Users bolt their linkage to this arm, which a servo swings with up to 3.38 N m. The origin is on the output axis at the arm's underside. The shaft has a 25-tooth spline, 5.9 mm across the tips and 5.3 mm at the roots, entering 3.3 mm, and is tapped M3 for an M3 x 6 screw with a 4.8 mm head. Links attach with M3 screws at 20 and 24 mm radius, where the force reaches 169 and 141 N. The arm must not rock on the spline when the load reverses. It is fitted and removed by hand, outdoors. One goes with each servo, 100,000 a year.

A plain spline socket needs play to go on by hand, and then it rocks. I give the socket 0.1 mm of play and slit the 14.5 mm hub, so that two M2 screws, one from each side, close it on the shaft.

The slit is 1 mm wide and ends in a 2.5 mm hole, which spares the arm a sharp notch. At that hole the arm is 6.4 mm wide and 3.8 mm thick. With 141 N at 14.8 mm, the stress is 2,090 x 3.2 / 78 = 86 MPa, well inside 6061-T6. The arm is milled from flat bar, and the socket is broached.

Hub and link holes keep the full 6 mm of thickness, the holes for thread length. Between them the underside is cut away. The centre screw's head sits in an 8.5 mm recess, 1.2 mm deep, and the socket's mouth is coned to find the spline.

The socket has a relief groove at its floor, 6.2 mm across and 0.5 mm wide, milled before broaching. Without it, the last 0.5 mm would be a plain 5.38 mm bore, while the shaft's bevelled end is 5.4 mm across and widens from there. The spline would stop 0.5 mm short, or the centre screw would wedge it in and spread the hub. With the groove, the socket's teeth end at 2.8 mm and the shaft enters its full 3.3 mm, down to the floor. The groove takes the chips too.

The part in FreeCAD (millimetres):

```python
"""Horn. Origin under the hub; the arm points along +X."""

import FreeCAD as App
import Part
from FreeCAD import Vector
from math import atan2, cos, degrees, radians, sin, sqrt

SPLINE_TEETH, SPLINE_D, SPLINE_ROOT = 25, 5.9, 5.3                   # standard 25-tooth servo spline, 5.9 across, tapped M3
HORN_T, HUB_D, ARM_W, ARM_T, NECK_R = 6, 14.5, 6.4, 3.8, 5
HORN_HOLES, HORN_THREAD, HORN_PAD_W = (20, 24), 3, 5.6
HORN_RECESS_D, HORN_RECESS_H, HORN_BORE = 8.5, 1.2, 3.2
SLIT_W, SLIT_END, SLIT_END_D = 1, 9.2, 2.5
SOCKET_H, SOCKET_PLAY, CHIP_ROOM = 3.3, 0.1, 0.5                       # standard 25-tooth servo spline
SOCKET_PILOT, SOCKET_MOUTH, SOCKET_GROOVE = SPLINE_ROOT + SOCKET_PLAY - 0.02, 6.2, 6.2
CLAMP_X = 5
CLAMP_Z = 2
CLAMP_SEAT = 3
CLAMP_D = 2
CLAMP_CLEAR = 2.2
CLAMP_POCKET = 4.2
EDGE_BREAK = 0.2
UP = Vector(0, 0, 1)


def polar(r, angle):
    return (r * cos(radians(angle)), r * sin(radians(angle)))


def all_round(side, count):
    """The corners of count straight-sided teeth, from one flank."""
    tooth = [(r, -angle) for r, angle in side] + side[::-1]
    return [polar(r, angle + k * 360 / count) for k in range(count) for r, angle in tooth]


def serration(play=0.0):
    """The 25-tooth spline: vee teeth with a small land at tip and root."""
    step = 360 / SPLINE_TEETH
    return all_round([((SPLINE_ROOT + play) / 2, 0.42 * step), ((SPLINE_D + play) / 2, 0.1 * step)], SPLINE_TEETH)


def slot(start, end, width):
    """A slot in the XY plane, from the centre of one end to the centre of the other."""
    r = width / 2
    along = (end - start) * (r / (end - start).Length)
    across = Vector(-along.y, along.x, 0)
    return Part.Face(Part.Wire([
        Part.LineSegment(start - across, end - across).toShape(),
        Part.Arc(end - across, end + along, end + across).toShape(),
        Part.LineSegment(end + across, start + across).toShape(),
        Part.Arc(start + across, start - along, start - across).toShape(),
    ]))


def horn_outline():
    # Centre of the neck fillet, tangent to the hub and to the arm's side
    y = ARM_W / 2 + NECK_R
    x = sqrt((HUB_D / 2 + NECK_R) ** 2 - y ** 2)
    angle = degrees(atan2(y, x))
    tip = HORN_HOLES[1]
    return Part.Face(Part.Wire([
        Part.makeCircle(HUB_D / 2, Vector(0, 0, 0), UP, angle, 360 - angle),
        Part.makeCircle(NECK_R, Vector(x, -y, 0), UP, 90, 180 - angle),
        Part.makeLine(Vector(x, -ARM_W / 2, 0), Vector(tip, -ARM_W / 2, 0)),
        Part.makeCircle(ARM_W / 2, Vector(tip, 0, 0), UP, -90, 90),
        Part.makeLine(Vector(tip, ARM_W / 2, 0), Vector(x, ARM_W / 2, 0)),
        Part.makeCircle(NECK_R, Vector(x, y, 0), UP, 180 + angle, 270),
    ]))


def clamp_plane(way):
    """The seat of a clamp screw's head: the front one (way = 1) faces -Y, the rear one +Y."""
    return App.Placement(
        Vector(way * CLAMP_X, -way * CLAMP_SEAT, CLAMP_Z),
        App.Rotation(Vector(way, 0, 0), Vector(0, 0, 1), Vector(0, -way, 0), "ZXY"),
    )


arm = horn_outline().translated(Vector(0, 0, HORN_T - ARM_T)).extrude(Vector(0, 0, ARM_T))
arm = arm.makeChamfer(EDGE_BREAK, [e for e in arm.Edges if e.CenterOfMass.z > HORN_T - 0.01])
hub = Part.makeCylinder(HUB_D / 2, HORN_T - ARM_T)
pad = slot(Vector(HORN_HOLES[0], 0, 0), Vector(HORN_HOLES[1], 0, 0), HORN_PAD_W).extrude(Vector(0, 0, HORN_T - ARM_T))
horn = arm.fuse(hub).fuse(pad)

# Spline socket with a lead-in and a groove at its floor for the shaft's end and the broach's chips, and the centre screw's hole and recess
corners = [Vector(x, y, 0) for x, y in serration(SOCKET_PLAY)]
socket = Part.Face(Part.makePolygon(corners + corners[:1])).extrude(Vector(0, 0, SOCKET_H - CHIP_ROOM))
horn = horn.cut(socket)
horn = horn.cut(Part.makeCylinder(SOCKET_PILOT / 2, SOCKET_H))
horn = horn.cut(Part.makeCylinder(SOCKET_GROOVE / 2, CHIP_ROOM, Vector(0, 0, SOCKET_H - CHIP_ROOM)))
horn = horn.cut(Part.makeCone(SOCKET_MOUTH / 2, 0, SOCKET_MOUTH / 2))
horn = horn.cut(Part.makeCylinder(HORN_BORE / 2, HORN_T))
horn = horn.cut(Part.makeCylinder(HORN_RECESS_D / 2, HORN_RECESS_H, Vector(0, 0, HORN_T - HORN_RECESS_H)))
horn = horn.cut(Part.makeCone(HORN_RECESS_D / 2, HORN_RECESS_D / 2 + EDGE_BREAK, EDGE_BREAK, Vector(0, 0, HORN_T - EDGE_BREAK)))

# Countersunk tapped holes for the linkage
for x in HORN_HOLES:
    horn = horn.cut(Part.makeCylinder(HORN_THREAD / 2, HORN_T, Vector(x, 0, 0)))
    horn = horn.cut(Part.makeCone(HORN_THREAD / 2, HORN_THREAD / 2 + EDGE_BREAK, EDGE_BREAK, Vector(x, 0, HORN_T - EDGE_BREAK)))

# Slit, ending in a relief hole
horn = horn.cut(Part.makeCylinder(SLIT_END_D / 2, HORN_T, Vector(SLIT_END, 0, 0)))
horn = horn.cut(Part.makeBox(SLIT_END + HUB_D, SLIT_W, HORN_T, Vector(-HUB_D, -SLIT_W / 2, 0)))
horn = horn.removeSplitter()

# Two clamp screws from opposite sides: head pocket, clearance up to the slit, thread beyond it
for way in (1, -1):
    pocket = slot(Vector(0, -2 * CLAMP_Z, 0), Vector(0, 0, 0), CLAMP_POCKET).extrude(Vector(0, 0, HUB_D / 2))
    clearance = Part.makeCylinder(CLAMP_CLEAR / 2, CLAMP_SEAT, Vector(0, 0, -CLAMP_SEAT))
    thread = Part.makeCylinder(CLAMP_D / 2, HUB_D, Vector(0, 0, -HUB_D))
    for tool in (pocket, clearance, thread):
        horn = horn.cut(tool.transformed(clamp_plane(way).toMatrix()))

result = horn
Part.show(result)
```
